An aircraft's battery lid comes off between flights, by hand and without tools. Two of these parts hold it down.

- Each sits on a fixed 4 mm shoulder screw with a 10 mm long shoulder and a 7 mm head. It stays on the aircraft when the lid is off.
- The lid is 1.2 mm thick. A slot of 29 x 9 mm, centred on the screw, passes over the part.
- The part then holds the lid down against soft foam, which must be squeezed 1.3 mm. The lid's upper face then lies 0.2 mm above the top of the post that carries the screw and the part.
- It stands in a round well, 44 mm across at the floor, which must leave room for fingers.
- Airflow at 15 m/s lifts the lid with about 9 N at each fastening, besides the foam's push.
- Rain, sun and chemical spray.
- 120 a year.

This is a turn button. In line with the slot, its 28 x 8 mm outline lets the lid pass with 0.5 mm to spare all round. After a quarter turn it lies across the 9 mm slot and laps the lid by 9.5 mm at each end.

The foam has to be squeezed while turning, so both lower edges are bevelled to ride up onto the lid. They don't start by themselves: the bevels are 1.3 mm high at the sides, but on free foam the lid's upper face stands 1.5 mm above the post on which the part lies. The lid must be pressed down about 0.5 mm beside the part until the bevels have caught it. A flat strip 4 mm wide remains underneath to hold it.

The body narrows to 24 x 7 mm at the top, which helps guide the lid down over it. It is 9.8 mm high, tall enough to grip, and leaves 0.2 mm under the screw's head, so tightening the screw doesn't lock it. The bore is 4.3 mm.

At 120 a year it is printed in PA12, which needs no mould and doesn't corrode.

The model, in CadQuery:

```python
"""Lid catch. Stays on its post. In line with the slot it guides the lid down; a quarter turn runs its bevels onto the lid, and squeezes the foam."""

import cadquery as cq

CATCH = (28, 8)
CATCH_H = 10
CATCH_PIN = 4
PRINT_PLAY = 0.3
SIDES = (1, -1)


catch = (
    cq.Workplane("XY")
    .slot2D(*CATCH)
    .workplane(offset=CATCH_H - 0.2)
    .slot2D(CATCH[0] - 4, CATCH[1] - 1)
    .loft(combine=True)
)
for s in SIDES:
    bevel = (
        cq.Workplane("YZ")
        .polyline([(s * 2, 0), (s * (CATCH[1] / 2 + 1), 0), (s * (CATCH[1] / 2 + 1), 2)])
        .close()
        .extrude(CATCH[0], both=True)
    )
    catch = catch.cut(bevel)
catch = catch.cut(cq.Workplane("XY").circle((CATCH_PIN + PRINT_PLAY) / 2).extrude(CATCH_H))

result = catch
```
